The status lamp in a robot's nose needs its window: a drop shape that lies flush in the nose's curved skin and lets blue light through.

Datum: x from the centre, y rearward, z from the ground. The skin is built of ellipses centred at y −535. Their half depth and half width are 70 and 63 at z 80, 80 and 65 at z 104, 87 and 62 at z 146, 90 and 56 at z 190, 78 and 46 at z 225, 56 and 33 at z 256, 25 and 14 at z 288.

Seen from the front, the opening's right half passes through (x, z): (0, 161.85), (20.15, 168.85), (33.15, 196), (28.15, 226), (17.15, 253), (3.15, 278.3), with a short flat at the tip. Its walls taper inward toward the point (0, −555, 205). The lamp's board is at y −579.

It is wiped with disinfectant and bears no load. Make 50 a year.

The window must pass light and match a doubly curved skin, in 50 pieces a year. Printing in tinted clear resin does both without a mould. The supports go on the back, so the face that shows stays clean.

The front surface is the nose's own skin, so no step catches the cloth. The back follows it about 2.7 to 3.6 mm further in, measured square to the skin, which leaves roughly 25 to 40 mm in front of the lamp's board for the light to spread.

The edge tapers toward the same point as the opening's walls. The lens therefore goes in from the front, cannot fall through, and meets the skin at 55 degrees or more, without a thin lip that would chip.

All round I leave 0.15 mm, widening to 0.3 mm at the tip, for a film of adhesive. It holds the lens and seals the joint against disinfectant.

The part in CadQuery (millimetres):

```python
"""Lens."""

import cadquery as cq

NOSE_Y = -535
NOSE_T = 3
NOSE_ROWS = ((80, 70, 63), (104, 80, 65), (146, 87, 62), (190, 90, 56), (225, 78, 46), (256, 56, 33), (288, 25, 14))  # z, reach, half width
LENS = ((0, 162), (20, 169), (33, 196), (28, 226), (17, 253), (3, 278))  # in x and z
LENS_APEX = (0, -555, 205)
UP = (0, 0, 1)


def nose_loft(wall):
    rows = NOSE_ROWS if not wall else ((NOSE_ROWS[0][0] - 2, *NOSE_ROWS[0][1:]), *NOSE_ROWS[1:-1], (NOSE_ROWS[-1][0] - 2, *NOSE_ROWS[-1][1:]))
    return cq.Solid.makeLoft([
        cq.Wire.assembleEdges([
            cq.Edge.makeEllipse(
                reach - 1.2 * wall,
                half - wall,
                pnt=cq.Vector(0, NOSE_Y, z),
                dir=cq.Vector(*UP),
                xdir=cq.Vector(0, 1, 0),
            )
        ])
        for z, reach, half in rows
    ])


def lens_drop():
    """A drop, seen from the front, and open at its tip."""
    half = [(x, NOSE_Y - 20, z) for x, z in LENS]
    points = [*[(-x, y, z) for x, y, z in half[:0:-1]], *half]
    return cq.Edge.makeSpline([cq.Vector(*p) for p in points])


def closed(edge):
    return cq.Wire.assembleEdges([edge, cq.Edge.makeLine(edge.endPoint(), edge.startPoint())])


def skin_point(skin, start):
    """The point on the nose's skin straight in front of start."""
    line = cq.Edge.makeLine(start, start + cq.Vector(0, -100, 0))
    return min((v.Center() for v in line.intersect(skin).Vertices()), key=lambda p: p.y)


def lens_cone():
    """The taper that runs in from the drop's edge on the nose's skin, cut short inside the hollow."""
    drop, skin, apex = lens_drop(), nose_loft(0), cq.Vector(*LENS_APEX)
    rays = [skin_point(skin, drop.positionAt(k / 40)) - apex for k in range(41)]
    middle = (rays[0].normalized() + rays[-1].normalized() + rays[20].normalized() * 2).normalized()
    rims = [
        closed(cq.Edge.makeSpline([apex + ray * (depth / ray.dot(middle)) for ray in rays]))
        for depth in (90, 10)
    ]
    return cq.Solid.makeLoft(rims, True)


result = (
    cq.Workplane(obj=nose_loft(0))
    .intersect(cq.Workplane(obj=lens_cone()))
    .cut(cq.Workplane(obj=nose_loft(NOSE_T)))
)
```
